- Axle of a small wire pulley; each saw has eight such pulleys, on four kinds of carrier.
- Datum: the carrier's face on the pulley's axis, z outward.
- Every carrier has an M10 thread, as the bought tension sensor does. The thinnest carrier is 12 mm thick, with another part right behind it.
- On the face stands a 10 mm long spacer, then two ball bearings of 12 mm bore, each 8 mm wide. Their inner rings, 17 mm outside, must be clamped; the outer rings turn at up to 3,800 rpm.
- A sealing cap turns with the pulley. Its inside lies at z = 31.5 mm.
- Load: wire at 40 N wrapped half round, so 80 N at z = 18 mm.
- Splashed with coolant and fine abrasive. Worn pulleys are taken off and refitted.
- Annual need: 320.

**What it must do.** The pin carries the pulley and also clamps spacer and inner rings against the carrier, so it is made as a shoulder screw. It is turned from 303 stainless steel, which cuts easily and stands the coolant.

**Shank.** 11.99 mm in the 12 mm bearings, so they slide on by hand. It ends 0.3 mm short of the carrier's face. If it reached the face first, the 26 mm stack of spacer and bearings would stay loose.

**Thread.** M10, 11 mm long with its relief. The thinnest carrier sets this length, as the tip of a 12 mm thread would lie level with its back. Each bearing may be 0.12 mm narrower than 8 mm, so the pin can go 0.24 mm deeper, and the longer thread would then meet the part behind before the head clamps the rings. The 11 mm thread leaves at least 0.76 mm there. At the face its relief groove is 7.75 mm across. Even if the spacer gave no support, the bending stress there would be 80 x 18 / (π x 7.75³ / 32) = 32 MPa.

**Head.** A 16 mm collar presses on the inner ring only. On it sits a low hexagon, 13 mm across flats and 4 mm high. The pin ends at z = 31 mm, 0.5 mm inside the cap.

CAD program (FreeCAD, mm):

```python
"""Pulley pin."""

import math

import FreeCAD as App
import Part
from FreeCAD import Vector

PULLEY_SPACER = 10
PULLEY_BEARING = (12, 28, 8)
PULLEY_THREAD = (10, 11)
G14 = 13.16
G18 = 9.73
COARSE = {3: 0.5, 4: 0.7, 5: 0.8, 6: 1, 8: 1.25, 10: 1.5, 12: 1.75, 16: 2, 20: 2.5, 30: 3.5, G18: 0.907, G14: 1.337}


def cylinder(d, start, end):
    return Part.makeCylinder(d / 2, end - start, Vector(0, 0, start))


def threaded_end(d, tip, shoulder):
    """Chamfer, thread and relief, from the tip toward +z."""
    pitch = COARSE[d]
    root = d / 2 - 0.75 * pitch
    return [
        Part.makeCone(root, d / 2, 0.75 * pitch, Vector(0, 0, tip)),
        cylinder(d, tip + 0.75 * pitch, shoulder - 2 * pitch),
        cylinder(2 * root, shoulder - 2 * pitch, shoulder),
    ]


def hexagon(across_flats, z):
    radius = across_flats / 2 / math.cos(math.radians(30))
    points = [
        Vector(radius * math.cos(math.radians(60 * i)), radius * math.sin(math.radians(60 * i)), z)
        for i in range(6)
    ]
    return Part.Face(Part.makePolygon(points + points[:1]))


def make_shoulder_pin(d, length, thread, thread_l, head, key, short=0):
    """Pulley pin; the shoulder ends so far short of the carrier's face at z = 0."""
    pin = threaded_end(thread, -thread_l, short)
    pin.append(cylinder(d, short, length))
    pin.append(cylinder(head, length, length + 1))
    pin.append(hexagon(key, length + 1).extrude(Vector(0, 0, 4)))
    return pin[0].multiFuse(pin[1:]).removeSplitter()


result = make_shoulder_pin(PULLEY_BEARING[0] - 0.01, PULLEY_SPACER + 2 * PULLEY_BEARING[2], *PULLEY_THREAD, 16, 13, 0.3)
Part.show(result)
```
